A flat motor stands upright in a floor robot and spins a fan wheel that reaches down round it like a bell. The part asked for carries the motor. Origin: the motor's axis, at the height of the boss tops.

- Base: two bosses, 5 mm across and bored 1.75 mm, at 18 mm on opposite sides.
- Motor: 24.4 mm across, 12.3 mm long, front face up at height 10.7, its edge rounded to 0.9 mm. Centring boss 6 × 1.2 mm; two M2 threads, 3 mm deep, 8.5 mm from the axis in line with the bosses.
- Fan wheel: inside radius 14.8 mm, underside of its roof at 14.7, its hub down to 12.7 within 2.7 mm of the axis, lower edge at 4.2.
- Torque 1.3 mN m running and 5 at most, at 9,000 rpm.
- The terminals underneath stay open.
- 200,000 a year.

Between the motor and the fan wheel there are only 2.6 mm all round, so the mount is a thin cup turned upside down over the motor. Its wall is about 1.4 mm thick, which leaves 0.15 mm to the motor and about 1 mm to the spinning wheel.

The top plate is 1.6 mm thick. A 6.1 mm hole takes the motor's boss and centres it, and two 2.3 mm holes pass M2 screws. The cup's open bottom leaves the terminals free.

Two feet on one 7.6 mm wide bar reach out to the bosses. Each has a recess 0.8 mm deep that drops over its boss, so the screws only clamp and don't locate. The bar's top is at 1.6 mm, so even 1.8 mm screw heads stay 0.8 mm under the wheel.

ABS is stiff enough for these small torques, and the shape comes out of a plain two-part mould.

The model, in FreeCAD:

```python
"""Fan mount. Here z = 0 is the ground under the robot, so the boss tops are at z = 11.6."""

import math
import FreeCAD as App
import Part
from FreeCAD import Vector

WALL = 1.6
DRAFT = 1
COVE = 0.8
CLEAR = 2.5
BOSS = 5
EAR = 7.6
SPIGOT = 0.8  # a boss enters its ear so far
FAN_MOTOR_D = 24.4
FAN_MOTOR_Z = 22.3
FAN_HOLES = 8.5
MOUNT_Z, MOUNT_FEET = 11.6, [(0, -18), (0, 18)]


def lean(height, draft=DRAFT):
    """How far a drafted face leans over that height."""
    return abs(height) * math.tan(math.radians(draft))


def outline(*corners, z=0):
    """A closed wire through corners (x, y) or (x, y, radius)."""
    points = [Vector(corner[0], corner[1], z) for corner in corners]
    ends, arcs = [], []
    for i, corner in enumerate(corners):
        p = points[i]
        if len(corner) < 3:
            ends.append((p, p))
            arcs.append(None)
            continue
        radius = corner[2]
        back = (points[i - 1] - p).normalize()
        ahead = (points[(i + 1) % len(points)] - p).normalize()
        half = back.getAngle(ahead) / 2
        reach = radius / math.tan(half)
        middle = p + (back + ahead).normalize() * (radius / math.sin(half) - radius)
        start, end = p + back * reach, p + ahead * reach
        ends.append((start, end))
        arcs.append(Part.Arc(start, middle, end).toShape())
    edges = []
    for i, arc in enumerate(arcs):
        if arc:
            edges.append(arc)
        edges.append(Part.LineSegment(ends[i][1], ends[(i + 1) % len(ends)][0]).toShape())
    return Part.Wire(edges)


def block(width, length, corner, z0, z1, draft=DRAFT):
    """A drafted block with round corners, width x length at z0."""
    wires = []
    for z in (z0, z1):
        inset = lean(z - z0, draft)
        x, y, radius = width / 2 - inset, length / 2 - inset, corner - inset
        wires.append(outline((-x, -y, radius), (x, -y, radius), (x, y, radius), (-x, y, radius), z=z))
    return Part.makeLoft(wires, True, True)


def turned(*corners):
    """Revolves a profile of corners (r, z) or (r, z, radius) about z."""
    profile = Part.Face(outline(*corners).rotated(Vector(0, 0, 0), Vector(1, 0, 0), 90))
    return profile.revolve(Vector(0, 0, 0), Vector(0, 0, 1), 360)


def bore(d, mouth, end, lead=0.3):
    """A pin hole from its mouth to its end, with a lead-in."""
    step = math.copysign(lead, end - mouth)
    return turned((0, mouth), (d / 2 + lead, mouth), (d / 2, mouth + step), (d / 2, end), (0, end))


def seat_on_boss(x, y, z, play=0.2, hole=CLEAR):
    """The recess and screw hole of an ear that sits on a boss whose top is at z."""
    radius = (BOSS + play) / 2
    return [
        Part.makeCone(radius, radius - lean(SPIGOT, 3), SPIGOT, Vector(x, y, z - SPIGOT)),
        Part.makeCylinder(hole / 2, WALL, Vector(x, y, z)),
    ]


low, r = MOUNT_Z - SPIGOT, FAN_MOTOR_D / 2 + 0.15
ears = block(EAR, 2 * MOUNT_FEET[1][1] + EAR, EAR / 2 - 0.1, low, MOUNT_Z + WALL)
cup = turned((0, low), (r + 1.6, low), (r + 1.35, FAN_MOTOR_Z + WALL, COVE + WALL), (0, FAN_MOTOR_Z + WALL))
mount = ears.fuse(cup).removeSplitter()

# the arcs where the ear tops meet the cup
roots = [
    e for e in mount.Edges
    if isinstance(e.Curve, Part.Circle)
    and e.Curve.Radius > EAR
    and abs(e.CenterOfMass.z - (MOUNT_Z + WALL)) < 0.01
]
mount = mount.makeFillet(COVE, roots)

mount = mount.cut(turned((0, low), (r + 0.6, low), (r + 0.2, low + 0.5), (r, FAN_MOTOR_Z, COVE), (0, FAN_MOTOR_Z)))
holes = [bore(6.1, FAN_MOTOR_Z, FAN_MOTOR_Z + WALL)]  # centres the motor's boss
for y in (-FAN_HOLES, FAN_HOLES):
    holes.append(Part.makeCylinder(2.3 / 2, WALL, Vector(0, y, FAN_MOTOR_Z)))
for x, y in MOUNT_FEET:
    holes += seat_on_boss(x, y, MOUNT_Z)
for hole in holes:
    mount = mount.cut(hole)

result = mount.removeSplitter()
Part.show(result)
```
